Two of these, 40,000 a year, form a ring that passes a nut's thrust of 900 N into the flange of a rubber neck seal. The ring must not turn with the nut, or it would scuff the rubber.

Take the top of the rubber flange as datum. The flange is Ø70 with a hole of Ø36 to 48. Through the ring passes a Ø32 shank with two opposite keys, 3 mm wide and 1.8 high; the ring slides 15 mm along it. Below, the shank ends in a fixed Ø43.5 lip, so the ring has to go on from the sides. The shank's head begins 13.5 mm above the datum, with a 1.5 mm fillet in the corner.

The nut's flat bearing face is 10 mm above the datum, outside its Ø57.5 bore. Round that face the nut has a skirt, Ø75.8 inside at the datum, reaching 3.5 mm below the datum. Expect grease and acid splashes.

PP resists the splashes, and the shape leaves a straight-pull mould parted at the flat underside.

That underside spreads the load over the whole rubber flange. At Ø75 it fits the nut's skirt with about 0.8 mm of play, so the skirt holds the halves together without fasteners. The hole is Ø32.5, and each half has a 4 mm slot for one key.

The nut bears on a raised rim, Ø63 outside and 10 mm high. Over the nut's bore that leaves about 440 mm², so 900 N gives 2 MPa. Keeping the rim near the bore also shortens the friction arm: at 0.1 it costs 900 × 0.1 × 30 mm = 2.7 N·m.

Between the rim and a 12.5 mm high hub, the ring is cored from above to a 3 mm floor, with 2 mm radial ribs carrying thrust inward. A solid ring would sink and warp the pressing face. The dividing faces lean 1° for draft.

CAD program (OpenSCAD, mm):

```openscad
// Clamp ring half. Keyed to the shank; the nut slides on its raised rim, and its flat underside presses the seal.

$fn = 128;

WALL = 3;
RIB = 2;
PLAY = 0.5; // running fits, on the diameter
SHANK_D = 32;
RING_D = 75;
RING_H = 10;
RING_HUB_H = 12.5;
THRUST_D = 63;
RING_KEY_H = 1.8;

TAPER = 1; // draft of pockets and keyway, degrees
ARC_STEPS = 6;
eps = 0.01;

inner = (SHANK_D + PLAY) / 2;
thrust = THRUST_D / 2;
outer = RING_D / 2;

function unit(v) = v / norm(v);

// How far a drafted wall has moved in at height z
function draft(z) = (RING_HUB_H - z) * tan(TAPER);

// Points of the arc that rounds corner c between its neighbours p and n
function fillet(p, c, n, radius) =
    let (
        a = unit(p - c),
        b = unit(n - c),
        half = acos(a * b) / 2,
        centre = c + unit(a + b) * radius / sin(half),
        start = c + a * radius / tan(half) - centre,
        from = atan2(start[1], start[0]),
        sweep = sign(cross(c - p, n - c)) * (180 - 2 * half)
    )
    [for (i = [0 : ARC_STEPS])
        let (angle = from + sweep * i / ARC_STEPS)
        centre + radius * [cos(angle), sin(angle)]];

// A closed outline through corners [u, v] or [u, v, radius]
module outline(corners) {
    count = len(corners);
    points = [for (c = corners) [c[0], c[1]]];
    polygon([for (i = [0 : count - 1])
        each len(corners[i]) == 3
            ? fillet(points[(i + count - 1) % count], points[i], points[(i + 1) % count], corners[i][2])
            : [points[i]]]);
}

module ring() {
    rotate_extrude()
        outline([
            [inner, 0], [outer, 0], [outer - 0.1, WALL, 0.8], [thrust + 0.15, WALL, 0.8], [thrust, RING_H, 0.4],
            [thrust - 4, RING_H], [inner + 5, RING_HUB_H], [inner + 0.15, RING_HUB_H, 0.8]
        ]);
}

module half_space() {
    rotate([-1, 0, 0])
        translate([-RING_D, 0, -RING_D / 2])
            cube([2 * RING_D, RING_D, RING_D]);
}

// A bar along x, centred on y; its sides move out by slope * draft towards the bottom
module drafted_bar(width, y = 0, slope = 1) {
    bottom = -eps;
    top = RING_HUB_H + 2 * eps;
    low = width / 2 + slope * draft(bottom);
    high = width / 2 + slope * draft(top);
    rotate([90, 0, 90])
        linear_extrude(height = RING_D, center = true)
            polygon([[y - low, bottom], [y + low, bottom], [y + high, top], [y - high, top]]);
}

module pockets() {
    top = RING_HUB_H + eps;
    pocket_inner = inner + RING_KEY_H + RIB;
    pocket_outer = thrust - WALL;
    difference() {
        rotate_extrude()
            polygon([
                [pocket_inner + draft(WALL), WALL], [pocket_outer - draft(WALL), WALL],
                [pocket_outer - draft(top), top], [pocket_inner + draft(top), top]
            ]);
        for (angle = [45, 90, 135])
            rotate([0, 0, angle])
                drafted_bar(RIB);
        drafted_bar(RING_D, y = WALL - RING_D / 2);
    }
}

module keyway() {
    intersection() {
        rotate([0, 0, 90])
            drafted_bar(WALL + 2 * PLAY, slope = -1);
        drafted_bar(SHANK_D + 2 * RING_KEY_H + 2 * PLAY, slope = -1);
    }
}

difference() {
    intersection() {
        ring();
        half_space();
    }
    pockets();
    keyway();
}
```
